Each of the four castors under a wheeled patient frame needs a firm seat in the base tube. The tube is mild steel, 40 mm wide and 60 high with a 2.5 mm wall; its underside lies 122 mm above the floor and has a 20 mm hole. The castor's stem is M12 × 25 and its mounting face must sit 112 mm above the floor. The wheel trails 30 mm behind the stem, and one castor may see 1.4 kN. The frame is coated, used indoors and repaired by its owner, who must be able to change a castor. Yearly need: 320.

A 2.5 mm wall cannot hold an M12 thread, so the boss brings its own. It is turned from S235 bar, which welds to the tube, and tapped right through.

The collar is 10 mm high, exactly the step from the tube's underside at 122 to the castor's face at 112. It is 28 mm across, so it bears on the wall all round the 20 mm hole: about 300 mm², or 5 MPa at 1.4 kN. Its edge gives the weld a full circle to resist the 42 N m that the trailing wheel puts on the stem.

Above the collar a 19.8 mm neck centres the boss in the hole and reaches 18 mm into the tube. That makes the boss 28 mm long, so the whole 25 mm stem finds thread. A 1 mm chamfer leads the neck in.

CAD program (build123d, mm):

```python
"""Castor boss. Z points up from the castor's mounting face, 112 above the floor."""

from build123d import *

TUBE_A = 60
BASE_Z = 152
BASE_LOW = BASE_Z - TUBE_A / 2
CASTOR_H = 112
BOSS_D, BOSS_COLLAR, BOSS_LENGTH = 20, 28, 28  # takes the M12 x 25 castor stem


def turned(*profile, mode=Mode.ADD):
    """A half section of (diameter, z), revolved about Z."""
    with BuildSketch(Plane.XZ) as half:
        Polygon(*[(d / 2, z) for d, z in profile], align=None)
    revolve(half.sketch, Axis.Z, mode=mode)


collar, neck = BASE_LOW - CASTOR_H, BOSS_D - 0.2
with BuildPart() as boss:
    turned((12, 0), (BOSS_COLLAR, 0), (BOSS_COLLAR, collar), (neck, collar), (neck, BOSS_LENGTH - 1), (neck - 2, BOSS_LENGTH), (12, BOSS_LENGTH))

result = boss.part
```
